- Links a robot's elbow joint to its forearm's roll drive and holds the elbow motor. Datum: where elbow axis (y) and roll axis (x) cross; the forearm points to -x.
- Elbow reducer: face at y 74, pilot 146 mm, nine M8 on a 124 mm circle, one 6 mm locating pin and, on the same circle, one 6 mm guide dowel that stands loose in its hole.
- Its gear, 99 mm across, has a 45 mm hub running in a 62 x 8 mm seal at y 42 to 50.
- Elbow motor: axis at x 72, face at y 26, body toward -y; flange 100 mm square, spigot 80 mm, four M8 on 115 mm.
- Roll unit: seat at x -121, body 116 mm, flange 142 mm, twelve M5 on 132 mm; its motor, 92 mm across, reaches in to x -24.
- Cover: 252 mm across, twelve M5 on 234 mm, centred at (61, -53, -22), facing -y turned 18° toward +x.
- Small parts: grease nipple for the gears, M8 x 1, at (-20, 60, 101); user socket and air fitting, both M12 x 1, 24 mm apart about (170, 29, -22); M8 thread for a dress pack at (-100, -84, -4).
- Peak torque 1,100 N m. Keep it light; IP54. 1,000 a year.

Two drives at right angles must share one light, closed shell. A356, sand cast round one core, gives that shape, with drum walls of 8 mm.

The body is a drum with the cover's slant, a round boss toward the reducer and a nose toward the forearm. The drum's mouth is 214 mm wide, so the motor, 131 mm over its rounded corners, passes in and out. A wall between drum and gear room carries the seal, which keeps the grease out of the drum.

The reducer's nine screws each transmit 1,100 / (0.062 × 9) = 2.0 kN by friction. Their threads are 19 mm deep, as aluminium needs. The roll unit's bore is 36 mm long and its flange is sunk into the nose, which is milled round to 150 mm.

The seats square to the two axes are milled first; the slanted drum face follows on an angle plate.

The model, in FreeCAD:

```python
"""Elbow housing."""

import math
import FreeCAD as App
import Part
from FreeCAD import Vector

DRAFT = 1.2
STOCK = 3
LEAD_IN = 0.5
CUTTER = 20
PITCH = {5: 0.8, 8: 1.25}
CLEAR = {6: 6.6}
FITTING_D = 12
GREASE_D, GREASE_PITCH = 8, 1
NOTCH_D = 3  # zero marks: an axis is at zero when the notches of its two links stand in line
WAYS = {"+X": (1, 0, 0), "-X": (-1, 0, 0), "+Y": (0, 1, 0), "-Y": (0, -1, 0), "+Z": (0, 0, 1), "-Z": (0, 0, -1)}


def facing(way, x=0, y=0, z=0):
    """A place whose own z points that way."""
    x_dir = Vector(0, 1, 0) if "X" in way else Vector(1, 0, 0)
    z_dir = Vector(*WAYS[way])
    return App.Placement(Vector(x, y, z), App.Rotation(x_dir, z_dir.cross(x_dir), z_dir, "ZXY"))


def shift(x, y, z=0):
    return App.Placement(Vector(x, y, z), App.Rotation())


def spaced(count, start=0):
    return [start + k * 360 / count for k in range(count)]


def polar(radius, angle):
    return radius * math.cos(math.radians(angle)), radius * math.sin(math.radians(angle))


def ring(face, bolts):
    size, circle, angles = bolts
    return [face * shift(*polar(circle / 2, a)) for a in angles]


def corners(x, y):
    return [(x, y), (-x, y), (-x, -y), (x, -y)]


# Holes are (kind, spots, d, depth, pitch); kind: through, sunk, notch, reamed, tapped, tapped through
def tapped(face, bolts, depth):
    return "tapped", ring(face, bolts), bolts[0], depth, PITCH[bolts[0]]


def grease_ways(spots, depth):
    """A spot face, a short fine thread and the way on into the gearing."""
    return [("sunk", [spot * shift(0, 0, 9) for spot in spots], 14, 9, 0),
            ("tapped", spots, GREASE_D, 10, GREASE_PITCH),
            ("through", spots, GREASE_D - GREASE_PITCH, depth, 0)]


def notch(spot, length):
    return "notch", [spot], NOTCH_D, length, 0


def dowel_holes(face, dowels, length, pressed):
    """A casting's reamed hole for the diamond pin, and its clearance hole for the guide dowel. Its face looks at the carrier's, so the two angles change places."""
    (guide, pin), depth = ring(face, dowels), length - pressed + 1
    return [("reamed", [pin], dowels[0], depth, 0), ("sunk", [guide], CLEAR[dowels[0]], depth, 0)]


# bolts and dowels are (size, circle, angles)
CRANK_GAPS = [a + b for a in (60, 180, 300) for b in (-22, 0, 22)]  # carrier screws stand between the three cranks
ELBOW_UNIT = dict(output=146, face=26, output_bolts=(8, 124, CRANK_GAPS), dowels=(6, 124, (71, 289)))
ROLL_UNIT = dict(flange=142, body=116, back=23, case_bolts=(5, 132, spaced(12)))
ELBOW_MOTOR = dict(side=100, spigot=80, bolts=(8, 115, spaced(4, 45)), reach=40)
SPIGOT = 3  # height of the motors' spigots
ELBOW_SEAL = dict(d=62, width=8)
ELBOW_SEAT_Y = 100
DRUM_R, DRUM_SLANT, DRUM_DROP, DRUM_WALL, DRUM_MOUTH = 126, 18, 22, 8, 107
DRUM = App.Placement(Vector(61, -53, -DRUM_DROP), App.Rotation(Vector(0, 0, 1), DRUM_SLANT)) * facing("-Y")
DRUM_BOLTS = (5, 234, sorted(a for k in (15, 38, 70) for a in (k, 180 - k, 180 + k, 360 - k)))
BOSS_R, BOSS_Y, ELBOW_FLOOR = 106, 77, 42
NOSE_R, NOSE_X, NECK_X, NECK_R = 75, -148, -110, 72
ELBOW_CARRIER_Y = ELBOW_SEAT_Y - ELBOW_UNIT["face"]
ELBOW_PINION, ELBOW_WHEEL = dict(module=1.5, teeth=32, end=66), dict(module=1.5, teeth=64)
ELBOW_MOTOR_X = ELBOW_PINION["module"] * (ELBOW_PINION["teeth"] + ELBOW_WHEEL["teeth"]) / 2
ELBOW_PAD = facing("-Y", ELBOW_MOTOR_X, ELBOW_PINION["end"] - ELBOW_MOTOR["reach"], 0)
ELBOW_JOINT, ROLL_SEAT_X = facing("+Y", y=ELBOW_CARRIER_Y), -121
ROLL_SEAT = facing("-X", ROLL_SEAT_X)
BOSS_FACE, NOSE_FACE = facing("+Y", y=BOSS_Y), facing("-X", NOSE_X)
SIDE_BOSS, SIDE_BOSS_R, TOP_BOSS = facing("-X", -100, -84, -4), 11, (-20, -48, 90)
USER_PAD, USER_PORTS = DRUM * facing("+X", DRUM_R + 3, 0, -44), [(12, 0), (-12, 0)]
ELBOW_NIPPLE = facing("+Z", -20, 60, 101)
ROLL_DEPTH = ROLL_UNIT["back"] + 13
ELBOW_SEATS = [  # face, d, depth: bores below a machined face
    (BOSS_FACE, ELBOW_UNIT["output"], BOSS_Y - ELBOW_CARRIER_Y),
    (facing("+Y", y=ELBOW_FLOOR + ELBOW_SEAL["width"]), ELBOW_SEAL["d"], ELBOW_SEAL["width"] + 1),
    (ELBOW_PAD, ELBOW_MOTOR["spigot"], SPIGOT + 1),
    (NOSE_FACE, ROLL_UNIT["flange"] + 1, ROLL_SEAT_X - NOSE_X),
    (ROLL_SEAT, ROLL_UNIT["body"], ROLL_DEPTH)]
ELBOW_HOLES = [
    tapped(ELBOW_JOINT, ELBOW_UNIT["output_bolts"], 19),
    *dowel_holes(ELBOW_JOINT, ELBOW_UNIT["dowels"], 24, 10),
    notch(facing("+Y", 0, BOSS_Y, BOSS_R - 0.5), 6),
    notch(facing("-X", NOSE_X, -NOSE_R), 6),
    ("through", ring(ELBOW_JOINT, ELBOW_UNIT["output_bolts"])[2:7:4], 6.8, 44, 0),  # two of them run on, to clamp it for milling
    ("sunk", [SIDE_BOSS * shift(0, 0, 11)], 16, 11, 0),
    tapped(ELBOW_PAD, ELBOW_MOTOR["bolts"], 16),
    tapped(ROLL_SEAT, ROLL_UNIT["case_bolts"], 15),
    ("tapped", [SIDE_BOSS], 8, 12, PITCH[8]),
    ("tapped through", [USER_PAD * shift(*port) for port in USER_PORTS], FITTING_D, 16, 0),
    tapped(DRUM, DRUM_BOLTS, 10),
    *grease_ways([ELBOW_NIPPLE], 55)]
STATOR_Z = -52
WINDING = 5
WINDING_GAP = 3
ROLL_FLOOR, ROLL_END = STATOR_Z - WINDING - WINDING_GAP, -70  # inside and outside of the motor housing's back
ROLL_HOUSING_D = 92


def tip_d(gear):
    return gear["module"] * (gear["teeth"] + 2)


def drill(part, patterns):
    """Holes into the part. Threads are plain; their core hole goes three pitches deeper."""
    for kind, spots, d, depth, pitch in patterns:
        steps = [(d, depth + ("through" in kind))]
        if kind == "tapped":
            steps.append((d - pitch, depth + 3 * pitch))
        for width, deep in steps:
            drill_bit = Part.makeCylinder(width / 2, deep + 1, Vector(0, 0, -deep))
            part = part.cut([drill_bit.transformed(spot.toMatrix()) for spot in spots])
    return part


def bore(face, d, depth):
    """A seat with its lead-in."""
    r = d / 2
    return spun([(0, STOCK + 1), (r + LEAD_IN, STOCK + 1), (r + LEAD_IN, 0), (r, -LEAD_IN), (r, -depth), (0, -depth)], at=face)


def spot_face(face, d, height=STOCK + 2):
    """The stock on a round face."""
    return Part.makeCylinder(d / 2, height).transformed(face.toMatrix())


def face_off(face, width, length, height=STOCK + 2, cutter=CUTTER):
    """The stock on a flat face; the corners are the cutter's."""
    return outline(corners(width / 2, length / 2), cutter / 2, face).extrude(face.Rotation.multVec(Vector(0, 0, height)))


def blend(part, radius, *points):
    """Rounds the inside corners of the part that lie nearest the points."""
    edges = [e for e in part.Edges if not e.Degenerated]
    nearest = [min(edges, key=lambda e: e.distToShape(Part.Vertex(*point))[0]) for point in points]
    return part.makeFillet(radius, nearest)


def outline(points, radii=0, at=App.Placement()):
    """A polygon whose corners are rounded by one radius, or each by its own."""
    if not isinstance(radii, (list, tuple)):
        radii = [radii] * len(points)
    points = [Vector(x, y, 0) for x, y in points]
    bends = []
    for k, (point, radius) in enumerate(zip(points, radii)):
        if radius:
            back = (points[k - 1] - point).normalize()
            ahead = (points[(k + 1) % len(points)] - point).normalize()
            half = back.getAngle(ahead) / 2
            run = radius / math.tan(half)
            middle = point + (back + ahead).normalize() * (radius / math.sin(half) - radius)
            bends.append((point + back * run, middle, point + ahead * run))
        else:
            bends.append((point, None, point))
    edges = []
    for k, (start, middle, end) in enumerate(bends):
        edges.append(Part.LineSegment(bends[k - 1][2], start).toShape())
        if middle:
            edges.append(Part.Arc(start, middle, end).toShape())
    return Part.Face(Part.Wire(edges)).transformed(at.toMatrix())


def spun(points, radii=0, at=App.Placement()):
    """A body of revolution from (radius, z) points."""
    section = outline(points, radii, facing("-Y"))
    return section.revolve(Vector(0, 0, 0), Vector(0, 0, 1), 360).transformed(at.toMatrix())


def drafted(x, y, z, half_width, half_length, height, radius=0):
    """A rectangle at z, drawn out up or down, with draft."""
    inset = abs(height) * math.tan(math.radians(DRAFT))
    wires = []
    for rise, less in ((0, 0), (height, inset)):
        points = corners(half_width - less, half_length - less)
        wires.append(outline(points, radius - less if radius else 0, shift(x, y, z + rise)).OuterWire)
    return Part.makeLoft(wires, True, True)


def egg(radius, at):
    """A round whose widest line lies in the elbow housing's parting, below its centre."""
    wide = radius + 0.8
    right, left = Vector(*polar(radius, 2)), Vector(*polar(radius, 178))
    start, low, end = Vector(-wide, -DRUM_DROP, 0), Vector(0, -radius - 2, 0), Vector(wide, -DRUM_DROP, 0)
    reach = 1.25 * start.distanceToPoint(low) / 3
    first = start + Vector(0.03, -1, 0).normalize() * reach
    last = end - Vector(0.03, 1, 0).normalize() * reach
    belly = Part.BSplineCurve()
    belly.buildFromPolesMultsKnots([start, first, low * 2 - (first + last) * 0.5, last, end], [4, 1, 4], [0, 1, 2], False, 3)
    wire = Part.Wire([
        Part.Arc(right, Vector(0, radius, 0), left).toShape(),
        Part.LineSegment(left, start).toShape(),
        belly.toShape(),
        Part.LineSegment(end, right).toShape()])
    return Part.Face(wire).transformed(at.toMatrix())


def elbow_body():
    body = egg(BOSS_R, facing("-Y", y=BOSS_Y + STOCK)).extrude(Vector(0, -60, 0))
    parting = drafted(0, 64, -DRUM_DROP, 150, 36, 140).fuse(drafted(0, 64, -DRUM_DROP, 150, 36, -100))
    body = body.common(parting)
    drum = spun([(0, STOCK), (DRUM_R, STOCK), (DRUM_R, -106), (0, -118)], (0, 0, 64, 0), DRUM)
    neck = egg(NECK_R, facing("+X", NECK_X)).extrude(Vector(90, 0, 0))
    nose = egg(NOSE_R + 2, facing("+X", NOSE_X - STOCK)).extrude(Vector(NECK_X - NOSE_X + STOCK + 4, 0, 0))
    x, y, z = SIDE_BOSS.Base  # two bosses for a dress pack; the top one is left undrilled, the side one runs down to the parting
    rib = [(y - SIDE_BOSS_R - 0.7, -DRUM_DROP), (y + 4, -DRUM_DROP - 9), (y + 16, -DRUM_DROP - 9), (y + 17, -DRUM_DROP), (y + 16, z + SIDE_BOSS_R), (y - SIDE_BOSS_R, z + SIDE_BOSS_R)]
    side = outline(rib, (0, 0, 0, 0, 0, SIDE_BOSS_R - 0.5), facing("+X", x - 2)).extrude(Vector(56, 0, 0))
    x, y, z = TOP_BOSS
    boss = drafted(x, y, 40, 20, 11, z - 40, 5)
    boss = boss.makeFillet(2, [e for e in boss.Edges if e.CenterOfMass.z > z - 1])
    user = spun([(0, STOCK), (24, STOCK - 0.6), (25, -20), (0, -20)], at=USER_PAD)
    for piece in (drum, neck, nose, side, boss, user):
        body = body.fuse(piece)
    body = body.removeSplitter()
    body = blend(body, 6, (-53, -61, 39), (-35, -8, NECK_R))  # the neck into the drum, above and below
    return blend(body, 6, (-62, -4, -NECK_R), (-65, -62, -51))


def elbow_room():
    wheel, pad = tip_d(ELBOW_WHEEL) / 2 + 3, ELBOW_MOTOR["side"] / 2 + 3
    r = DRUM_R - DRUM_WALL
    room = spun([(0, STOCK + 1), (DRUM_MOUTH, STOCK + 1), (DRUM_MOUTH, -18), (r, -28), (r, -106 + DRUM_WALL), (0, -118 + DRUM_WALL)], (0, 0, 0, 0, 64 - DRUM_WALL, 0), DRUM)
    room = room.fuse(spun([(0, 0), (54, 0), (54, 100), (0, 100)], at=facing("+X", NECK_X + 6)))
    room = room.cut(Part.makeBox(1000, 500, 1000, Vector(-500, ELBOW_FLOOR, -500)))
    room = room.cut(outline(corners(pad, pad), 10, ELBOW_PAD * shift(0, 0, STOCK)).extrude(Vector(0, 30, 0)))
    r, flange = ROLL_UNIT["body"] / 2 - STOCK, ROLL_UNIT["flange"] / 2 - STOCK
    motor, step = ROLL_HOUSING_D / 2 + 3, -ROLL_DEPTH - 2
    room = room.fuse(spun([(0, 32), (flange, 32), (flange, STOCK), (r, STOCK), (r, step), (motor, step - 4), (motor, ROLL_FLOOR - 2), (motor - 10, ROLL_END - 2), (0, ROLL_END - 2)], at=ROLL_SEAT))
    seal_r, seal_y = ELBOW_SEAL["d"] / 2 - 5, ELBOW_FLOOR + ELBOW_SEAL["width"]
    room = room.fuse(spun([(0, 30), (seal_r, 30), (seal_r, seal_y), (wheel, seal_y), (wheel, BOSS_Y + STOCK + 1), (0, BOSS_Y + STOCK + 1)], at=facing("+Y")))
    room = room.fuse(spun([(0, 10), (28, 10), (28, ELBOW_PINION["end"] + 2.5), (0, ELBOW_PINION["end"] + 2.5)], at=facing("+Y", ELBOW_MOTOR_X)))
    return room.removeSplitter()


elbow = elbow_body()
for tool in (
        elbow_room(),
        spot_face(DRUM, 2 * DRUM_R + 12, 12),
        spot_face(USER_PAD, 54),
        spot_face(BOSS_FACE, 2 * BOSS_R + 20),
        spot_face(NOSE_FACE, 2 * NOSE_R + 26),
        face_off(ELBOW_PAD, ELBOW_MOTOR["side"] + 6, ELBOW_MOTOR["side"] + 6),
        spun([(NOSE_R, 1), (NOSE_R + 13, 1), (NOSE_R + 13, NOSE_X - NECK_X), (NOSE_R, NOSE_X - NECK_X)], at=NOSE_FACE),
        *[bore(*seat) for seat in ELBOW_SEATS]):
    elbow = elbow.cut(tool)
elbow = drill(elbow, ELBOW_HOLES)

result = elbow.removeSplitter()
Part.show(result)
```
